Four capacitor cans stand in a row on a tray, each on one stud, and this part keeps their upper ends from rocking on the road. The cans are 70 mm in diameter at 90 mm pitch and weigh 1.2 kg each; a sideways shock of 1 g presses each with up to 12 N. From the middle of the row, two upright M6 rods stand at x = ±90 mm, 22 mm in front of the cans' centre line, and nuts on them clamp this part at any height. A failing can must be free to grow upward as a groove in its wall unfolds, and a can is changed by lifting it straight out. The room is 420 mm by 110 mm, centred on the row. It is about 55 °C there. Any metal part would need its own earth bond. 200 a year.

Glass-epoxy sheet needs no earth bond, no paint and no deburred steel edges against the aluminium cans. It also keeps its shape at 55 °C. For 200 a year it is drilled and routed from flat sheet.

One plate, 400 × 92 mm, ties all four cans together, so they can't knock against each other. Its four 71.5 mm holes leave 0.75 mm round each can. That holds the can upright, yet lets it grow or be lifted straight out.

The load lies in the plane of the sheet, so 3 mm is ample. The narrowest webs are 18.5 mm between two holes and 10 mm at the long edges.

Two 6.6 mm holes take the rods. With the rods 22 mm in front of the centre line, 11 mm of material is left between a rod hole and the nearest can hole. On the centre line it would be 6 mm.

The model, in FreeCAD:

```python
"""Retainer."""

import FreeCAD as App
import Part
from FreeCAD import Vector

CLEAR = {3: 3.4, 4: 4.5, 5: 5.5, 6: 6.6, 12: 13}
STEPS = 4
CAN_D = 70
CAN_PITCH = 90
CAN_Y = 122
CAN_X = [-218 + k * CAN_PITCH for k in range(STEPS)]
RETAINER_W = 400
RETAINER_D = 92
RETAINER_T = 3
RETAINER_X = sum(CAN_X) / STEPS
RODS = [(RETAINER_X + side * CAN_PITCH, 100) for side in (-1, 1)]

retainer = Part.makeBox(RETAINER_W, RETAINER_D, RETAINER_T,
                        Vector(-RETAINER_W / 2, -RETAINER_D / 2, 0))
corners = [e for e in retainer.Edges if abs(e.Length - RETAINER_T) < 1e-6]
retainer = retainer.makeFillet(2, corners)

holes = [Part.makeCylinder(CAN_D / 2 + 0.75, RETAINER_T + 2, Vector(x - RETAINER_X, 0, -1))
         for x in CAN_X]
holes += [Part.makeCylinder(CLEAR[6] / 2, RETAINER_T + 2, Vector(x - RETAINER_X, y - CAN_Y, -1))
          for x, y in RODS]
retainer = retainer.cut(holes)

result = retainer
Part.show(result)
```
